Each of a grab's four 65 mm pins is seated and locked at one end, which takes 480 seats a year. The seat stands in a 20 mm plate whose faces lie 132.5 and 152.5 mm from the grab's middle, and its inner end must lie at 110.5 mm. An M16 bolt crosses pin and seat at 184.5 mm. The worst pin presses on its seat with 355 kN, and friction tries to turn the pin with up to 1.5 kN m. Mud and rain reach the joint.

Two jobs set the length: bearing the pin and holding a bolt outside the plate. The boss is turned from S355 so that it can be welded. Its 96 mm body passes through the plate to the inner end, and a 100 mm shoulder stands 50 mm outside. The 17 mm cross hole lies 32 mm from the plate, which leaves 9.5 mm of metal beyond it.

The friction torque puts 1,500 / 0.065 = 23 kN on the bolt at each side of the pin.

Two flats, 94 mm apart, are milled for the bolt head and nut. They are 34 mm wide, against 28 mm over the corners of an M16 head. They start 13 mm above the plate, so the boss stays round where a 10 mm weld fillet runs. Bore and cross hole are finished after welding.

The model, in build123d:

```python
"""Lock boss."""

from build123d import *

MOUNT_SPREAD, PIN_D = 221, 65
EDGE = 1  # lead-in of bores and pilots
HEAD_T, HEAD_GAP = 20, 265
BOSS_D, PILOT_D = 100, 96  # a boss goes through its plate, up to the shoulder between these
LOCK_BOSS_H, LOCK_AT, LOCK_FLATS, LOCK_FLAT_FROM = 50, 32, 94, 13  # the flats are 94 apart; the others are heights above the plate's outer face
LOCK_HOLE = 17
BOSS_H = (HEAD_GAP - MOUNT_SPREAD) / 2
PILOT_L = HEAD_T + BOSS_H


def section(points):
    """A half section (radius, z) for a revolve about z."""
    with BuildSketch(Plane.XZ) as sketch:
        Polygon(*points, align=None)
    return sketch.sketch


def bore_wall(diameter, low, high, lead_in=EDGE):
    """The inside of a half section from its top down, chamfered at both mouths."""
    radius = diameter / 2
    return [(radius + lead_in, high), (radius, high - lead_in), (radius, low + lead_in), (radius + lead_in, low)]


def shouldered_wall(pilot, length, diameter, height):
    """The outside of a boss whose shoulder lies on its plate at z = 0."""
    return [(pilot / 2 - EDGE, -length), (pilot / 2, EDGE - length), (pilot / 2, 0), (diameter / 2, 0), (diameter / 2, height - EDGE),
            (diameter / 2 - EDGE, height)]


def boss_wall(height):
    return shouldered_wall(PILOT_D, PILOT_L, BOSS_D, height)


def boss(height):
    with BuildPart() as turned:
        revolve(section(boss_wall(height) + bore_wall(PIN_D, -PILOT_L, height)), Axis.Z)
    return turned.part


with BuildPart() as lock:
    add(boss(LOCK_BOSS_H))
    with Locations((0, 0, LOCK_FLAT_FROM)), PolarLocations(LOCK_FLATS / 2, 2):
        Box(BOSS_D, BOSS_D, LOCK_BOSS_H, align=(Align.MIN, Align.CENTER, Align.MIN), mode=Mode.SUBTRACT)
    with Locations(Plane((0, 0, LOCK_AT), z_dir=(1, 0, 0))):
        Hole(LOCK_HOLE / 2)

result = lock.part
```
